An elastomer plug, 6.8 mm thick, helps a prosthetic knee to straighten, and a fitter must be able to push it forward by 1.5 mm with a common hand tool. The part that carries it works in a stepped hole in aluminium: 10.2 mm wide for the first 3.5 mm, then tapped M8 × 0.75 to a depth of 10.3 mm. The plug has a barbed stud 3 mm long and 3.5 mm across the barbs, pushes back along the axis with an assumed 500 N at every step, and must not shift the setting; 1,500 are needed a year.

A screw with a stopped head sets the plug and limits it. As delivered, its 10 mm head, 2.5 mm thick, stands 0.5 mm out of the hole. Two turns in, or 1.5 mm, it lands on the floor of the wide step.

The thread is 4.1 mm long and stays in the tapped part throughout. 500 N on about 48 mm² of thread is 10 MPa, so free-cutting steel is strong enough; it is blackened against rust. The screw is turned and threaded from bar.

- A slot 1.5 mm wide and 1.3 mm deep takes a screwdriver.
- A 3 mm socket in the far end, 3.5 mm deep, grips the plug's barbs.
- A 1.8 mm cross hole in the thread holds a polyurethane pellet, which rubs on the tapped hole and keeps the setting. It stops about 0.8 mm short of the socket.

CAD program (CadQuery, mm):

```python
"""Promoter screw."""

import math
import cadquery as cq

LEAD_IN = 0.3
POINT = math.tan(math.radians(31))  # height of a drill's point for each mm of radius
PROMOTER_HEAD_D = 10
PROMOTER_HEAD_H = 2.5
PROMOTER_THREAD = 8
PROMOTER_PITCH = 0.75
PROMOTER_SCREW_L = 8.1
PELLET_HOLE_D = 1.8
PELLET_SUNK = 1.2
PELLET_Z = -6
PROMOTER_SLOT_W, PROMOTER_SLOT_DEPTH, PROMOTER_SOCKET_D, PROMOTER_SOCKET_DEPTH = 1.5, 1.3, 3, 3.5


def turned(points):
    """A solid of revolution about z, from (diameter, z) points."""
    return cq.Workplane("XZ").polyline([(d / 2, z) for d, z in points]).close().revolve(360, (0, 0, 0), (0, 1, 0))


def promoter_screw_profile():
    relief, end = PROMOTER_THREAD - 1.6 * PROMOTER_PITCH, -PROMOTER_SCREW_L
    return [(PROMOTER_HEAD_D - 1, 0), (PROMOTER_HEAD_D, -0.5), (PROMOTER_HEAD_D, -PROMOTER_HEAD_H), (relief, -PROMOTER_HEAD_H), (relief, -PROMOTER_HEAD_H - 1.5), (PROMOTER_THREAD, -PROMOTER_HEAD_H - 1.5),
            (PROMOTER_THREAD, end + 0.6), (PROMOTER_THREAD - 1.2, end)]


body = turned([(0, 0), *promoter_screw_profile(), (0, -PROMOTER_SCREW_L)])

socket_floor = PROMOTER_SOCKET_DEPTH - PROMOTER_SCREW_L
socket = turned([
    (0, -PROMOTER_SCREW_L),
    (PROMOTER_SOCKET_D + 2 * LEAD_IN, -PROMOTER_SCREW_L),
    (PROMOTER_SOCKET_D, -PROMOTER_SCREW_L + LEAD_IN),
    (PROMOTER_SOCKET_D, socket_floor),
    (0, socket_floor + POINT * PROMOTER_SOCKET_D / 2),
])

# the pellet's hole, drilled across the screw from +x
pellet_floor = PROMOTER_THREAD / 2 - PELLET_SUNK
pellet_hole = (
    cq.Workplane("XZ", origin=(0, 0, PELLET_Z))
    .moveTo(PROMOTER_THREAD / 2 + 1, 0)
    .lineTo(PROMOTER_THREAD / 2 + 1, PELLET_HOLE_D / 2)
    .lineTo(pellet_floor, PELLET_HOLE_D / 2)
    .lineTo(pellet_floor - POINT * PELLET_HOLE_D / 2, 0)
    .close()
    .revolve(360, (0, 0, 0), (1, 0, 0))
)

slot = cq.Workplane("XY").box(2 * PROMOTER_HEAD_D, PROMOTER_SLOT_W, 2 * PROMOTER_SLOT_DEPTH)

result = body.cut(socket).cut(pellet_hole).cut(slot)
```
